A drone's rear corner guards are slim plastic bands round the rotor ducts. Each needs a stiffener that ties it to the shell at both ends and keeps it off the blades, 6.5 mm away, when the 12.3 kg aircraft bumps a wall at 1.5 m/s.

From the duct's centre, with angles from straight aft toward the outside, the groove runs from −35.5° to 125.5° between radii 153.5 and 164.7 mm, with 6 mm of height for the stiffener; toward its ends the inner radius grows to 155.4 mm. It also stays 1 mm inside the aircraft's outline, which passes 162 mm aft and 166 mm outward with a 159 mm corner. Its plane rises 4.5° outward and falls 2° aft, but its flanks stand upright. Screws of 2.9 mm with 7 mm heads come from below, square to that plane, at 160 mm/−30°, 158.5/−8.5°, 158.5/98° and 160/120°. Shells stray by 0.8 mm.

Left and right are mirrored: 80 pieces a year.

The groove is flat, so the rib is a flat profile, water-jet cut from 6 mm plate and drilled. With no top or bottom of its own, it turns over to serve the other side, and one part number covers all 80.

It spans 160° of arc, from −35° to 125°, and is 10 mm wide where the groove allows, with 0.6 mm on each flank for glue. Straight aft the outline leaves it about 6.3 mm, and the hole at −8.5° only about 3 mm of metal. Hence 7075: no stiffer than other aluminium, but much stronger. A laser would leave fine cracks in its edges, so water cuts it.

The 4.5 mm holes give a 2.9 mm screw 0.8 mm of float, under 7 mm heads. The flanks allow only 0.6 mm at half the rib's thickness and, as it leans 4.9° between upright flanks, about 0.35 mm at its edges. That is up to 0.45 mm too little for the shells' stray, so a spare's fit is to be tried.

I estimate 240 to 480 N/mm with the guard and its supports, enough for bumps of 0.8 to 1.2 m/s. The 1.5 m/s target is missed; the groove has no room for more. The target takes about 850 N/mm, and no rib within this brief surely gives that. Steel is 2.8 times as stiff, but even on rigid supports it lifts 240 N/mm only to about 670, or 1.3 m/s, and adds 0.12 kg a rib. Stiffness grows in proportion to height, so aluminium would take at least 6 × 850/240 = 21 mm. At the −8.5° hole only about 25 mm lie between the rib's underside and the deck, and the 4 mm left wouldn't hold the screw.

So before ribs are cut, the lead engineer has to choose what gives way: the blades or the groove. At 240 N/mm a 1.5 m/s bump bends the guard 10.7 mm, which with 0.8 mm of stray takes a gap of 11.5 mm. Propellers of 11 inches instead of 11.5 in the rear ducts leave about 13 mm and let this rib stay, but cost about 15% of those rotors' thrust. Guard and rib must then be proved for that bend and for up to 3.6 kN. The other way is a steel rib in a groove of at least 8 mm, on supports that hardly give; it is heavier, and the bump rises to about 4.8 kN. I'd take the shorter blades. Until one of the two is built and proved, a drone that flies with the rib as drawn must keep below 0.8 m/s near walls.

CAD program (FreeCAD, mm):

```python
"""Rear guard rib."""

import math
import FreeCAD as App
import Part
from FreeCAD import Vector

LENGTH, WIDTH = 980, 700
REAR_R = 159  # corners of the outline
PITCH = 328
CORNER_X = 184
CORNER_BORE = 305
GUARD_FLOAT = 0.8
TAPPING_D = 2.9
RIB_T, RIB_W, RIB_WALL, RIB_PLAY, RIB_HOLE = 6, 10, 1, 0.6, TAPPING_D + 2 * GUARD_FLOAT
RIB_ARC, RIB_SCREWS = (-35, 125), [(160, -30), (158.5, -8.5), (158.5, 98), (160, 120)]  # radii, and degrees round the duct from the aircraft's end toward its side
RIB_EASE, RIB_EASE_SHIFT = 2.5, 3.5  # toward its ends, where it is not bonded, the rib leaves the duct a full wall
RIB_PLANE = (137, 4.5, -2)  # height on the duct's axis, and degrees of rise along x and y


def steps(start, end, count):
    return [start + (end - start) * k / count for k in range(count + 1)]


UP = Vector(0, 0, 1)


def round_duct(radius, angle):
    return Vector(CORNER_X + radius * math.sin(math.radians(angle)), PITCH + radius * math.cos(math.radians(angle)), 0)


def on_rib(point):
    """The point of a rib's outline that lies, at half its thickness, over this point of the plan."""
    z, along_x, along_y = RIB_PLANE
    a, b = math.tan(math.radians(along_x)), math.tan(math.radians(along_y))
    x_dir, normal = Vector(1, 0, a).normalize(), Vector(-a, -b, 1).normalize()
    middle = Vector(CORNER_X, PITCH, z) + normal * (RIB_T / 2)
    dx, dy = point.x - middle.x, point.y - middle.y
    offset = Vector(dx, dy, a * dx + b * dy)
    return Vector(offset.dot(x_dir), offset.dot(normal.cross(x_dir)), 0)


def rib_holes():
    return [on_rib(round_duct(*place)) for place in RIB_SCREWS]


def crossing(radius, distance, other):
    """Degrees, from the line of centres, at which a circle meets another one whose centre is so far away."""
    return math.degrees(math.acos((radius**2 + distance**2 - other**2) / (2 * radius * distance)))


def arc_run(centre, radius, start, end):
    """Evenly spaced points of the plan along an arc, two steps to every 150 mm or less."""
    first, last = [math.atan2(p.x - centre.x, p.y - centre.y) for p in (start, end)]
    count = 2 * math.ceil(radius * abs(last - first) / 150)
    return [centre + Vector(radius * math.sin(t), radius * math.cos(t), 0) for t in steps(first, last, count)]


def rib_plan():
    """A left rib's outline in plan, as runs of points: two for a line, more for an arc."""
    inset = RIB_WALL + RIB_PLAY
    inner, outer = CORNER_BORE / 2 + inset, CORNER_BORE / 2 + inset + RIB_W
    first, last = RIB_ARC
    duct = round_duct(0, 0)

    # the easing circle, shifted away from the middle of the rib
    middle = (first + last) / 2
    ease, ease_r = round_duct(-RIB_EASE_SHIFT, middle), inner + RIB_EASE
    bonded = 180 - crossing(inner, RIB_EASE_SHIFT, ease_r)
    half = math.radians((last - first) / 2)
    reach = math.sqrt(ease_r**2 - (RIB_EASE_SHIFT * math.sin(half))**2) - RIB_EASE_SHIFT * math.cos(half)

    # the outline's end and its rounded corner, which trim the outer arc
    hull_y, hull_r = LENGTH / 2 - inset, REAR_R - inset
    hull = Vector(WIDTH / 2 - REAR_R, LENGTH / 2 - REAR_R, 0)
    shift = hull - duct
    trim = math.degrees(math.atan2(shift.x, shift.y)) - crossing(outer, shift.Length, hull_r)

    inner_start, inner_end = round_duct(reach, first), round_duct(reach, last)
    bond_start, bond_end = round_duct(inner, middle - bonded), round_duct(inner, middle + bonded)
    outer_start, outer_end = round_duct(outer, first), round_duct(outer, last)
    corner_end = round_duct(outer, trim)
    corner_start = Vector(hull.x, hull_y, 0)
    flat_start = round_duct(outer, -math.degrees(math.acos((hull_y - PITCH) / outer)))
    return [
        arc_run(ease, ease_r, inner_start, bond_start),
        arc_run(duct, inner, bond_start, bond_end),
        arc_run(ease, ease_r, bond_end, inner_end),
        [inner_end, outer_end],
        arc_run(duct, outer, outer_end, corner_end),
        arc_run(hull, hull_r, corner_end, corner_start),
        [corner_start, flat_start],
        arc_run(duct, outer, flat_start, outer_start),
        [outer_start, inner_start],
    ]


edges = []
for run in rib_plan():
    points = [on_rib(point) for point in run]
    if len(points) == 2:
        edges.append(Part.LineSegment(*points).toShape())
    else:
        for k in range(0, len(points) - 1, 2):
            edges.append(Part.Arc(*points[k:k + 3]).toShape())

rib = Part.Face(Part.Wire(edges)).extrude(UP * RIB_T)
for hole in rib_holes():
    rib = rib.cut(Part.makeCylinder(RIB_HOLE / 2, RIB_T, hole))

result = rib
Part.show(result)
```
